It hangs the left of a paper drawer on a fixed runner, 18 mm high, whose face is 161 mm from the drawer's centreline. Measured back from the drawer front's rear face and from the runner's mid-height, the closed drawer's runner starts at 5 mm, with 5 mm nose radii; the front has a mortise 8.3 mm wide and 7.5 deep, centred 156.2 mm from the centreline, open below and ending 26 mm up in 3 mm radii; a 9 mm drawer back, centred at 297.5, and a 3 mm floor, its underside 35 mm down, both reach about 156 mm from the centreline. A 6.3 × 13 mm countersunk screw at 265 must project into the runner's slot as a stop, under 100 N. The front covers 41 mm up and down, the case ends at 314, and fully open the runner bears with 190 N at its nose and 140 N 87 mm behind; 4,000 a year.

Wood sliding on wood suits waxed beech, crosscut from planed stock with the grain lengthwise and routed on both faces. The side is 12 mm thick, 64 high and 312 long behind the front.

A groove in the outer face, 4 mm deep and 18.5 high, takes the runner with 0.5 mm of play below and 0.8 mm beside it. It is open at the rear. Its closed front end, 5 mm from the front, meets the runner's nose and stops the closing drawer.

Fully open, the side bends with 140 × 87 = 12,200 Nmm, under 2 MPa.

An 8 mm tongue, 7 long, enters the front's mortise; its one shoulder is on the outer face. Inside are a 3.3 mm groove for the floor and a 9.3 mm housing for the back, both 4 mm deep.

The stop screw has a countersunk 5 mm pilot hole. It passes through 8 mm of wood and stands 5 mm out of the groove's floor, so it reaches 4.2 mm past the runner's face.

CAD program (CadQuery, mm):

```python
"""Left drawer side. Lies on its outer face, with the tongue's shoulder at x = 0."""

import cadquery as cq

DEPTH = 350
FIT = 0.3  # of glued grooves
SETBACK = 1  # of shelves and drawer fronts
FRONT_H = 82
FRONT_Y = SETBACK - DEPTH / 2
FRONT_T = 15
WALL = 12
REAR_T = 9
BOX_L = 312
BOX_H = 64
TAIL = 10
GROOVE = 4
TONGUE_L = 7
FLOOR_T, FLOOR_UP = 3, 6
RUNNER_L = 308
RUNNER_H = 18
STOP_R = 5
RUN_PLAY = 0.5
TRAVEL = 215
SLOT_L = 224
EURO_D = 6.3
EURO_HEAD = 8
EURO_PILOT = 5
BOX_TOP = BOX_H - FRONT_H / 2
HOUSING = BOX_L - TAIL - REAR_T / 2  # the drawer's back, from the rear of its front
STOP = -RUNNER_L / 2 - FRONT_Y - FRONT_T  # the closed end of the runner groove, likewise
STOP_SCREW = STOP + (RUNNER_L - SLOT_L + EURO_D) / 2 + TRAVEL  # likewise
FLOOR_Z = FLOOR_UP - FRONT_H / 2
FLOOR_GROOVE = FLOOR_Z + (FLOOR_T + FIT) / 2


def groove(x, y, z, length, width, depth):
    return cq.Workplane("XY", origin=(x, y, z)).rect(length, width).extrude(-depth if z else depth)


# hangs on the runner by its upper wall
runner_groove = (
    groove(STOP + BOX_L / 2, -RUN_PLAY / 2, 0, BOX_L, RUNNER_H + RUN_PLAY, GROOVE)
    .edges("|Z and <X")
    .fillet(STOP_R)
)

side = (
    cq.Workplane("XY")
    .center((BOX_L - TONGUE_L) / 2, BOX_TOP - BOX_H / 2)
    .rect(BOX_L + TONGUE_L, BOX_H)
    .extrude(WALL)
    .cut(groove(-TONGUE_L / 2, 0, 0, TONGUE_L, FRONT_H, GROOVE))
    .cut(runner_groove)
    .cut(groove((BOX_L - TONGUE_L) / 2, FLOOR_GROOVE, WALL, BOX_L + TONGUE_L, FLOOR_T + FIT, GROOVE))
    .cut(groove(HOUSING, 0, WALL, REAR_T + FIT, FRONT_H, GROOVE))
    .copyWorkplane(cq.Workplane("XY", origin=(0, 0, WALL)))
    .pushPoints([(STOP_SCREW, 0)])
    .cskHole(EURO_PILOT, EURO_HEAD, 90)
)

result = side
```
